- Holds a lens under a microplate, and guides light from the well to a fibre or a photodiode below. The same part serves both places.
- Datum: the base plate's underside, on the optical axis. The base plate is 6 mm thick, with a 16.03 mm reamed hole and two M3 threads 26 apart.
- Above it, a heated plate from 26 to 29 up has an 18 mm hole. The carrier sweeps past at 30 up.
- Drum lens: Ø12.7, 13.2 long, ends of radius 6.6. A window, 12.7 × 2, closes the top against spills.
- Fibre: M12 × 1 nose, 6 long, entering from below. The lens's centre must lie 21.6 above its tip.
- Or a photodiode board, 36 × 30 and 1.6 thick, with holes 26 apart, looking up the axis.
- No stray light; up to 60 °C; wiped with 70% ethanol.
- Two per instrument, so 1,600 a year.

Everything here lies on one axis, so the head is turned from bar, in black anodised aluminium against stray reflections.

A 16 mm barrel fits the reamed hole and centres the head. It stands 28 mm up, 1 mm below the heated plate's face and 2 below the carrier. In the 18 mm hole it keeps 1 mm from the hot metal.

The lens drops in from above, into a 12.8 mm seat 14 mm deep, and rests on the rim of the 11 mm bore. That puts its centre 17.6 mm above the datum. The fibre's tip is 4 mm below it, which makes the 21.6 asked for. The window fits above the lens, flush with the top, and the barrel's wall there is 1.6 mm. No ledge carries the window, and the lens ends 1.8 mm below it. So it is glued in all round, with an epoxy that bears 60 °C and ethanol, and the glue also shuts the gap round it against spills. The lens is glued too, or it could lift off its rim.

The flange is 10 mm thick, to hold 9 mm of M12 × 1 thread for the fibre. At 35 mm across it leaves 2.8 mm outside the screw holes. Those screws can also hold the photodiode's board flat under the flange, so one part does for both heads.

The part in CadQuery (millimetres):

```python
"""Bottom head."""

import cadquery as cq

BARREL_D = 16
LENS_D = 12.7
LENS_PLAY = 0.1
DRUM_SEAT = 14
FERRULE, FERRULE_IN = 12, 9  # the fibre's thread, M12 x 1, and its depth
BOTTOM_L, FLANGE_D, FLANGE_T, FLANGE_PITCH = 28, 35, 10, 26
CLEAR = {2.5: 2.9, 3: 3.4, 4: 4.5, 5: 5.5}

barrel = (
    cq.Workplane("XY")
    .circle(FLANGE_D / 2)
    .extrude(-FLANGE_T)
    .union(cq.Workplane("XY").circle(BARREL_D / 2).extrude(BOTTOM_L))
    .faces(">Z")
    .edges()
    .chamfer(0.4)
)

# bore, with the drum seat at the top and the ferrule seat at the bottom
barrel = (
    barrel.faces(">Z")
    .workplane(origin=(0, 0, 0))
    .hole(FERRULE - 1)
    .faces(">Z")
    .workplane(origin=(0, 0, 0))
    .hole(LENS_D + LENS_PLAY, DRUM_SEAT)
    .faces("<Z")
    .workplane(origin=(0, 0, 0))
    .hole(FERRULE, FERRULE_IN)
)

# flange screws
barrel = (
    barrel.faces("<Z")
    .workplane(origin=(0, 0, 0))
    .rarray(FLANGE_PITCH, 1, 2, 1)
    .hole(CLEAR[3], FLANGE_T)
)

result = barrel
```
